A hand-pushed hospital cart carries a robot arm on top. This piece is the floor of its welded steel frame and its low ballast. 40 a year, indoors.

Datum: x rearward, y sideways from the middle, mm.
- Weigh at least 20 kg.
- Fit inside a cover 346 x 592, corner radius 51, centred at x 25. Only the pedal's support may pass it.
- 40 mm square legs run beneath, from (240, ±236) to (-705, ±343). 40 mm posts stand at x -75 and 98, y ±275.5; curved strips stand in the rear corners.
- Screws from below: controller M6 (-115 and 25, ±180); supply M3 (94.5 and 149.5, 160).
- Screws from above: transformer M6 (72 and 168, -180 and -60); filter M4 (85 and 159, 64); terminals M3 (144 and 156, -226); earth M6 (150, -266).
- A 30 mm wide pedal at y 110 pivots at x 240, between two 8 mm lugs hung at y 90 and 130. It stops upward at x 206 and about 270.

The ballast sets the thickness. Steel is the cheapest mass here and welds to the legs and posts. At 15 mm the plate weighs about 24 kg; at 12 mm it would be about 19 kg, under the limit.

The outline is laser-cut to 345 x 591 mm, which leaves 0.5 mm to the cover all round. At the rear a tongue 60 mm wide runs out to x 280. It carries both pedal lugs and lies over both stops, so a stamping foot meets the plate itself.

15 mm is also deep enough to tap directly. The transformer, filter, terminals and earth screw into the plate from above, with no nuts to hold underneath. The controller and supply have their own threads, so they get clearance holes. All holes are drilled in one jig.

The earth hole goes right through, and the outer edge of the leg beneath, at y -266.3 there, crosses its lower mouth. A weld along the whole edge would run into the earth thread. So that weld stops 15 mm short of the hole on both sides. The gap is 36 mm long, and about 260 of the edge's 300 mm under the plate stay welded.

CAD program (CadQuery, mm):

```python
"""Floor plate."""

import cadquery as cq

PITCH = {3: 0.5, 4: 0.7, 5: 0.8, 6: 1, 8: 1.25, 10: 1.5, 12: 1.75}  # ISO metric coarse
CLEAR = {3: 3.4, 4: 4.5, 5: 5.5, 6: 6.6, 8: 9, 10: 11, 12: 13.5}


def drill(part, points, diameter, depth):
    return part.faces(">Z").workplane(origin=(0, 0, FLOOR_TOP)).pushPoints(points).hole(diameter, depth)


def tap(part, points, thread, depth):
    """A blind thread: the tap drill goes two pitches further."""
    part = drill(part, points, thread, depth)
    return drill(part, points, round(thread - PITCH[thread], 1), depth + 2 * PITCH[thread])


BODY_FRONT = -152
BODY_REAR = 202
BODY_W = 600
BODY_ROUND = 55
SHEET_T = 4
BODY_L, BODY_X = BODY_REAR - BODY_FRONT, (BODY_REAR + BODY_FRONT) / 2
TUBE = 40
LEG_LOW = 150
FLOOR_T = 15
FLOOR_LOW = LEG_LOW + TUBE
FLOOR_TOP = FLOOR_LOW + FLOOR_T
REAR_CASTOR = (240, 236)
PEDAL_Y = 110
PEDAL_W = 30
LUG_T = 8
LUG_GAP = 1
CONTROLLER_AT = (-45, 0)
CONTROLLER_FEET = [(x, y) for x in (-70, 70) for y in (-180, 180)]
TRANSFORMER_AT, TRANSFORMER_FEET = (120, -120), [(x, y) for x in (-48, 48) for y in (-60, 60)]
SUPPLY_AT = (122, 160)
SUPPLY_FEET = [(-27.5, 0), (27.5, 0)]
FILTER_AT, FILTER_FEET = (122, 64), [(-37, 0), (37, 0)]
TERMINAL_AT, TERMINAL_FEET, EARTH_AT = (150, -226), [(-6, 0), (6, 0)], (150, -266)  # the leg's weld stops 15 short of the earth hole on both sides


def feet(at, spots):
    return [(at[0] + x, at[1] + y) for x, y in spots]


def rounded_plate(x, y, length, width, radius):
    return (
        cq.Workplane("XY", origin=(x, y, FLOOR_LOW))
        .box(length, width, FLOOR_T, centered=(True, True, False))
        .edges("|Z")
        .fillet(radius)
    )


def make_floor_plate():
    """Thick enough to be the ballast; its tongue stops the pedal."""
    grow = -SHEET_T - 0.5
    plate = rounded_plate(BODY_X, 0, BODY_L + 2 * grow, BODY_W + 2 * grow, BODY_ROUND + grow)
    tongue = rounded_plate(REAR_CASTOR[0] - 10, PEDAL_Y, 100, PEDAL_W + 2 * (LUG_GAP + LUG_T) + 12, 10)
    plate = plate.union(tongue)
    for at, spots, diameter in (
        (CONTROLLER_AT, CONTROLLER_FEET, CLEAR[6]),
        (TRANSFORMER_AT, TRANSFORMER_FEET, 6),
        (SUPPLY_AT, SUPPLY_FEET, CLEAR[3]),
        (FILTER_AT, FILTER_FEET, 4),
        (EARTH_AT, [(0, 0)], 6),
    ):
        plate = drill(plate, feet(at, spots), diameter, FLOOR_T)
    return tap(plate, feet(TERMINAL_AT, TERMINAL_FEET), 3, 8)


result = make_floor_plate()
```
